- Fits the plain 1.5 mm steel shaft of a small brushed motor and drives a servo's first gear.
- Datum: the motor's front face, z = 0. The nose reaches z = 1.2, the shaft z = 4.2, and a fixed roof lies at z = 4.5.
- Mate: moulded PA6 wheel, 48 teeth, module 0.3, 20°, profile shift -0.4, teeth thinned by 0.08 mm for backlash, centres 8.85 mm, z = 2.4 to 4.0. Ratio about 4.4.
- The motor goes in with this part already on its shaft, through a 4.64 mm hole.
- Torque 2.75 mN m at stall, reversing; up to 13,750 rpm.
- 100,000 a year; light grease.

The teeth are the same along the whole length, so drawn brass pinion rod already has the shape. Each piece is faced, drilled and parted, and a broach sizes the bore. Brass runs well against nylon.

Eleven teeth give 48:11, or 4.36. The tips are 4.1 mm across and pass the 4.64 mm hole. Under the tooth roots 0.66 mm of wall remains round the bore; ten teeth with the same shift would leave 0.51 mm.

The length is 2.5 mm. Flush with the shaft's end, the pinion spans z = 1.7 to 4.2: it covers the wheel's full face, stays 0.5 mm off the nose and 0.3 mm off the roof. The bore is 1.49 mm, a 0.01 mm press on the plain shaft. Stall torque asks only 2.75 / 0.75 = 3.7 N of grip there. A 0.1 mm chamfer starts it on the shaft.

CAD program (OpenSCAD, mm):

```openscad
/* Motor pinion. Here z = 0 is its end toward the motor, 1.7 mm above the motor's front face. */

$fn = 96;
eps = 0.01;

// Mesh
MODULE = 0.3;
PINION_TEETH = 11;
WHEEL_TEETH = 48;
CENTRES = 8.85;
SHIFT = 0.4;
ADDENDUM = 0.95;
BACKLASH = 0;

PRESSURE_ANGLE = 20;
ROOT_CLEARANCE = 0.25;  // the clearance is in modules
MOTOR_SHAFT_D = 1.5;
PINION_L = 2.5;
PINION_PRESS = 0.01;  // a light press on the plain shaft
PINION_CHAMFER = 0.1;
PINION_BORE = MOTOR_SHAFT_D - PINION_PRESS;

CURVE_STEPS = 12;  // segments in each flank, tip and root arc


// A cone that chamfers the mouth of a hole that runs upward from z = 0.
module lead_in(d, size) {
    translate([0, 0, -eps])
        cylinder(h = size + 2 * eps, r1 = d / 2 + size + eps, r2 = d / 2 - eps);
}

function polar(radius, angle) = radius * [cos(angle), sin(angle)];

function degrees(radians) = radians * 180 / PI;

// The angle is in degrees, the result in radians.
function involute(angle) = tan(angle) - angle * PI / 180;

// The profile shift that closes the mesh at its centres.
function wheel_shift() =
    let (count = PINION_TEETH + WHEEL_TEETH,
         working = acos(MODULE * count / 2 * cos(PRESSURE_ANGLE) / CENTRES))
    (involute(working) - involute(PRESSURE_ANGLE)) * count / 2 / tan(PRESSURE_ANGLE) - SHIFT;

function root_radius(count, shift) = MODULE * (count / 2 + shift - ADDENDUM - ROOT_CLEARANCE);

function pinion_tip_r() =
    CENTRES - root_radius(WHEEL_TEETH, wheel_shift()) - MODULE * ROOT_CLEARANCE;

// The radius that touches both flanks of a gap and the root circle; half_gap is in radians.
function gap_fillet(base_r, root_r, half_gap, fillet_r, rounds = 40) =
    rounds == 0 ? fillet_r :
    gap_fillet(base_r, root_r, half_gap,
               base_r * (involute(acos(base_r / (root_r + fillet_r))) + half_gap),
               rounds - 1);

// Involute spur teeth; one full radius joins the two flanks of each gap. One tooth lies turn pitches from -y.
module teeth(count, shift, tip_r, backlash, turn) {
    pitch = 360 / count;
    base_r = MODULE * count / 2 * cos(PRESSURE_ANGLE);
    root_r = root_radius(count, shift);
    half_tooth = (PI / 2 + 2 * shift * tan(PRESSURE_ANGLE) - backlash / MODULE) / count
        + involute(PRESSURE_ANGLE);
    half_gap = PI / count - half_tooth;
    fillet_r = gap_fillet(base_r, root_r, half_gap, MODULE);
    lean = acos(base_r / (root_r + fillet_r));

    first = lean * PI / 180 - half_gap;
    last = tan(acos(base_r / tip_r));
    // Each flank point is a radius and an angle from the middle of the tooth.
    flank = [for (k = [0:CURVE_STEPS])
        let (roll = first + (last - first) * k / CURVE_STEPS)
        [base_r * norm([1, roll]), degrees(half_tooth - roll) + atan(roll)]];
    half_tip = flank[CURVE_STEPS][1];

    polygon([for (k = [0:count - 1])
        let (middle = -90 + (k + turn) * pitch, gap = middle + pitch / 2)
        each concat(
            [for (p = flank) polar(p[0], middle - p[1])],
            [for (i = [1:CURVE_STEPS - 1])
                polar(tip_r, middle + half_tip * (2 * i / CURVE_STEPS - 1))],
            [for (i = [0:CURVE_STEPS])
                let (p = flank[CURVE_STEPS - i]) polar(p[0], middle + p[1])],
            [for (i = [1:CURVE_STEPS - 1])
                polar(root_r + fillet_r, gap)
                + polar(fillet_r, gap + 180 + (90 - lean) * (1 - 2 * i / CURVE_STEPS))]
        )]);
}

module pinion_teeth() {
    teeth(PINION_TEETH, SHIFT, pinion_tip_r(), BACKLASH, PINION_TEETH % 2 / 2);
}


difference() {
    linear_extrude(height = PINION_L) pinion_teeth();
    translate([0, 0, -eps]) cylinder(h = PINION_L + 2 * eps, d = PINION_BORE);
    lead_in(PINION_BORE, PINION_CHAMFER);
}
```
